A drone's propeller has two separate blades that swing back for transport. This part joins them to the motor. Heights are from the motor's 28 mm face.

- Motor: a spigot 7.96 mm in diameter and 4 mm high, and four M3 threads on a 20 mm circle. Beyond a 17 mm radius its bell lies 3 mm below the face.
- Blades: 265 mm from pivot to tip, at most 51 mm wide and centred on the pivot's line. The root is 24 mm wide, round-ended and 7 mm thick.
- Each turns on a 6 mm shoulder screw with a 2.5 mm head underneath, between a plain washer of 1.6 mm and a wave spring washer, 1.6 mm high when free and pressed to 0.9 mm. A plate above holds the screws' upper ends.
- Folded, both blades lie side by side, pointing the same way.
- Propeller: under 600 mm across.
- Each blade pulls 2.1 kN at 6,150 rpm; peak torque is 2.9 N m.
- Make 900 a year.

Folded blades 51 mm wide must lie next to each other, so the pivots stand 54 mm apart and leave 3 mm between them. The propeller is then 2 × (27 + 265) = 584 mm across.

The hub is a 28 mm boss with a flat wing 4 mm thick to each side. The boss is 13.5 mm high: wing, blade root and both washers. The upper plate thus rests on the boss and does not pinch the blades. The round blade roots pass the boss with 1 mm to spare.

The plate shares the pull, and the wing takes about 0.93 kN of it. Across the pivot hole 12 × 4 mm of metal remains, so the stress is 19 MPa. 7075 also resists wear in the hole.

I mill it in one piece, because the 8 mm centre bore and the two 6 mm pivot holes must agree for balance. Corners of 5.5 mm radius lead the wings into the boss. Four 3.4 mm holes pass the screws that carry the torque.

The model, in FreeCAD:

```python
"""Propeller hub."""

import math
import FreeCAD as App
import Part
from FreeCAD import Vector

CLEAR = {2: 2.4, 3: 3.4, 4: 4.5}
CORNER_R = 5.5  # inside corners of the milled fittings
SHAFT_D = 8
HUB_PCD = 20
HUB_D = 28
WING_T = 4
WING_W = 18
BLADE_AT = 27
BLADE_PIN = 6
BLADE_ROOT_T = 7
WASHER_T = 1.6
WAVE_SET = 0.9
HUB_H = WING_T + BLADE_ROOT_T + WASHER_T + WAVE_SET
UP = Vector(0, 0, 1)


def polar(r, angle):
    return r * math.cos(math.radians(angle)), r * math.sin(math.radians(angle))


def hole(at, along, d, depth):
    return Part.makeCylinder(d / 2, depth, at, along)


def lead_in(at, along, d, size=0.5):
    return Part.makeCone(d / 2 + size, d / 2, size, at, along)


HUB_HOLES = [polar(HUB_PCD / 2, a) for a in range(45, 360, 90)]


def wing():
    """Wing on the +X side, from the hub's rim to its round end."""
    half = WING_W / 2
    corner_y = half + CORNER_R
    corner_x = math.sqrt((HUB_D / 2 + CORNER_R) ** 2 - corner_y ** 2)
    angle = math.degrees(math.atan2(corner_y, corner_x))
    rim_x, rim_y = polar(HUB_D / 2, angle)
    dx, dy = polar(CORNER_R, (180 + angle + 270) / 2)
    mid_x, mid_y = corner_x + dx, corner_y + dy

    edges = [
        Part.Arc(Vector(rim_x, rim_y, 0), Vector(mid_x, mid_y, 0), Vector(corner_x, half, 0)),
        Part.LineSegment(Vector(corner_x, half, 0), Vector(BLADE_AT, half, 0)),
        Part.Arc(Vector(BLADE_AT, half, 0), Vector(BLADE_AT + half, 0, 0), Vector(BLADE_AT, -half, 0)),
        Part.LineSegment(Vector(BLADE_AT, -half, 0), Vector(corner_x, -half, 0)),
        Part.Arc(Vector(corner_x, -half, 0), Vector(mid_x, -mid_y, 0), Vector(rim_x, -rim_y, 0)),
        Part.Arc(Vector(rim_x, -rim_y, 0), Vector(HUB_D / 2, 0, 0), Vector(rim_x, rim_y, 0)),
    ]
    profile = Part.Wire([e.toShape() for e in edges])
    return Part.Face(profile).extrude(UP * WING_T)


# the quarter turn keeps the cylinder's seam clear of the wings
hub = Part.makeCylinder(HUB_D / 2, HUB_H)
hub.rotate(Vector(0, 0, 0), UP, 90)

right_wing = wing()
left_wing = right_wing.copy()
left_wing.rotate(Vector(0, 0, 0), UP, 180)
hub = hub.fuse(right_wing).fuse(left_wing).removeSplitter()

for x, y in HUB_HOLES:
    hub = hub.cut(hole(Vector(x, y, 0), UP, CLEAR[3], HUB_H))
hub = hub.cut(hole(Vector(0, 0, 0), UP, SHAFT_D, HUB_H))
hub = hub.cut(lead_in(Vector(0, 0, 0), UP, SHAFT_D))
for side in (-1, 1):
    pin_at = Vector(side * BLADE_AT, 0, 0)
    hub = hub.cut(hole(pin_at, UP, BLADE_PIN, WING_T))
    hub = hub.cut(lead_in(pin_at, UP, BLADE_PIN))

result = hub
Part.show(result)
```
